We need a cover for the encoder at the rear end of a servo motor, 30,000 a year. It also carries the signal socket. Take the joint face on the motor and the shaft axis as datum, with depths running rearward.

The motor offers a 52 mm bore, an O-ring of 1.5 mm cord lying round it in a rebate, four M3 threads on a 64 mm circle on the diagonals, and a 4 mm dowel 32 mm to the left, seen from the rear, standing out 3.5. Screw heads inside the bore reach 23.5 from the axis.

The encoder is 35 across and ends at 15.5. Its folded harness reaches 32, within 13 mm of the axis sideways.

The socket points straight up at depth 26.5. Its 20 mm flange sits 23.5 above the axis, sealed by an O-ring, over an M14 × 1 thread 5 long. The motor is hosed down: IP65.

The shape is a deep cup with a flange, a spigot and a flat for the socket, so I die-cast it in A380, then turn the joint, drill the flange, cut the socket's seat and thread, and paint it.

The inside starts at 37.6 mm and tapers 1.4° a side. At the encoder's far end that still leaves about 0.9 mm all round. The floor lies at 34.5 mm, more than 2 mm behind the harness. The wall is about 2 mm thick at the sides and under 4 mm on top, too thin for a 5 mm thread, so a raised pad on top brings the metal under the socket to over 5 mm.

A 3 mm spigot centres the cover with 0.1 mm of play. Its 48 mm bore passes the screw heads. The flange is 72 mm across and 3.5 mm thick, which seats the M3 heads and ends flush with the dowel. It presses the O-ring into its rebate.

The model, in CadQuery:

```python
"""Encoder cover.

z = 0 is the joint face and Y points up. Z runs forward, into the motor, so depths are negative here.
SEAM_Z, REAR_Z and SIGNAL_Z are counted from the motor's front mounting face; REAR_Z is the joint face.
"""

import math
import cadquery as cq

STOCK = 0.5  # on machined faces of the die castings
LEAD_IN = 0.6
FRONT_L = 15
CORE_DRAFT = 3
DOWEL_D = 4
DOWEL_HOLE_D = DOWEL_D + 0.1
HOUSING_L = 110
SEAM_Z = -FRONT_L - HOUSING_L
REAR_L = 39
ENCODER_SEAT_D = 52
REAR_Z = SEAM_Z - REAR_L
COVER_L, COVER_EDGE, COVER_DRAFT = 36.5, 1, 0.9
COVER_SIDE_D, COVER_CROWN_D, COVER_CROWN_W = 41.6, 44.8, 33
SIGNAL_Z, PAD_W, PAD_Y = -190.5, 20, 23.5
COVER_FLANGE_D, COVER_FLANGE_T, COVER_PCD, COVER_HOLE_D = 72, 3.5, 64, 3.4
COVER_SPIGOT_L, COVER_SPIGOT_BORE, COVER_PLAY, COVER_BORE, COVER_END_WALL = 3, 48, 0.1, 37.6, 2
SOCKET_SEAT_D = PAD_W + 1
SOCKET_THREAD_D = 14


def tan(degrees):
    return math.tan(math.radians(degrees))


COVER_DOWEL = (COVER_PCD / 2, 0)


def revolved(points):
    """A closed (radius, z) outline, revolved about Z."""
    return cq.Workplane("XZ").polyline(points).close().revolve(360, (0, 0), (0, 1))


def frustum(d, z, height, draft):
    """A round boss or core pin that is d across at z and narrows toward z + height."""
    return revolved([(0, z), (d / 2, z), (d / 2 - abs(height) * tan(draft), z + height), (0, z + height)])


def cup_outline(z, inset=0.0):
    """The cup's outline at the height z: a round body with a wider crown above and below."""
    crown_r, side_r = COVER_CROWN_D / 2 - inset, COVER_SIDE_D / 2 - inset
    x = COVER_CROWN_W / 2 - inset
    crown_y, side_y = math.sqrt(crown_r**2 - x**2), math.sqrt(side_r**2 - x**2)
    return (
        cq.Workplane("XY", origin=(0, 0, z))
        .moveTo(x, side_y)
        .lineTo(x, crown_y)
        .threePointArc((0, crown_r), (-x, crown_y))
        .lineTo(-x, side_y)
        .threePointArc((-side_r, 0), (-x, -side_y))
        .lineTo(-x, -crown_y)
        .threePointArc((0, -crown_r), (x, -crown_y))
        .lineTo(x, -side_y)
        .threePointArc((side_r, 0), (x, side_y))
        .close()
        .val()
    )


def edges_at(body, z, within):
    """The edges that lie at the height z, nearer to the axis than within."""

    def wanted(edge):
        middle = edge.positionAt(0.5)
        return abs(edge.Center().z - z) < 0.001 and math.hypot(middle.x, middle.y) < within

    return body.edges().filter(wanted)


def above(contour, z):
    """The room between an open contour and the height z."""
    return revolved([*contour, (contour[-1][0], z), (contour[0][0], z)])


def inside(contour):
    """The room between a bore's contour and the axis."""
    return revolved([(0, contour[0][1]), *contour, (0, contour[-1][1])])


SOCKET_AT = SIGNAL_Z - REAR_Z
COVER_SPIGOT_R = (ENCODER_SEAT_D - COVER_PLAY) / 2
COVER_CONTOUR = [(COVER_FLANGE_D / 2 + 3, 0), (COVER_SPIGOT_R, 0), (COVER_SPIGOT_R, COVER_SPIGOT_L - LEAD_IN), (COVER_SPIGOT_R - LEAD_IN, COVER_SPIGOT_L),
                 (COVER_SPIGOT_BORE / 2 - 1, COVER_SPIGOT_L)]
SOCKET_SEAT = cq.Plane(origin=(0, PAD_Y, SOCKET_AT), xDir=(1, 0, 0), normal=(0, 1, 0))


def encoder_cover_casting():
    pad_root = PAD_Y + STOCK / 2 - SOCKET_AT * tan(COVER_DRAFT)
    cup = cq.Workplane(
        obj=cq.Solid.makeLoft([cup_outline(0), cup_outline(-COVER_L, COVER_L * tan(COVER_DRAFT))], True)
    )
    cup = cup.faces("<Z").edges().chamfer(COVER_EDGE)

    flare = PAD_W / 2 - SOCKET_AT * tan(COVER_DRAFT)
    pad = (
        cq.Workplane("XZ", origin=(0, COVER_BORE / 3, 0))
        .moveTo(-PAD_W / 2, SOCKET_AT)
        .lineTo(-flare, 0)
        .lineTo(flare, 0)
        .lineTo(PAD_W / 2, SOCKET_AT)
        .threePointArc((0, SOCKET_AT - PAD_W / 2 + 0.2), (-PAD_W / 2, SOCKET_AT))
        .close()
        .extrude(-PAD_Y)
    )
    pad_side = (
        cq.Workplane("YZ")
        .polyline([(0, 0), (pad_root, 0), (pad_root - COVER_L * tan(COVER_DRAFT), -COVER_L), (0, -COVER_L)])
        .close()
        .extrude(PAD_W, both=True)
    )
    pad = pad.intersect(pad_side)

    casting = cup.union(pad).union(frustum(COVER_FLANGE_D, STOCK, -COVER_FLANGE_T - STOCK, CORE_DRAFT))
    casting = edges_at(casting, -COVER_FLANGE_T, COVER_PCD / 2).fillet(COVER_EDGE)
    casting = casting.union(frustum(ENCODER_SEAT_D + 2 * STOCK + 0.2, STOCK, COVER_SPIGOT_L, 2))
    floor = COVER_END_WALL - COVER_L
    return casting.cut(
        inside([(COVER_SPIGOT_BORE / 2 + 0.1, COVER_SPIGOT_L + STOCK), (COVER_SPIGOT_BORE / 2 - 0.2, 0), (COVER_BORE / 2 + 1, 0), (COVER_BORE / 2, -1),
                (COVER_BORE / 2 + floor * tan(1.3), floor + 1), (COVER_BORE / 2 + floor * tan(1.3) - 1, floor)])
    )


cover = (
    encoder_cover_casting()
    .cut(above(COVER_CONTOUR, COVER_SPIGOT_L + 1))
    .copyWorkplane(cq.Workplane("XY"))
    .polarArray(COVER_PCD / 2, 45, 360, 4)
    .hole(COVER_HOLE_D)
    .copyWorkplane(cq.Workplane("XY"))
    .pushPoints([COVER_DOWEL])
    .hole(DOWEL_HOLE_D)
    .cut(cq.Workplane(SOCKET_SEAT).circle(SOCKET_SEAT_D / 2).extrude(2))
    .cut(cq.Workplane(SOCKET_SEAT).circle(SOCKET_THREAD_D / 2).extrude(-PAD_Y / 2))
)

result = cover
```
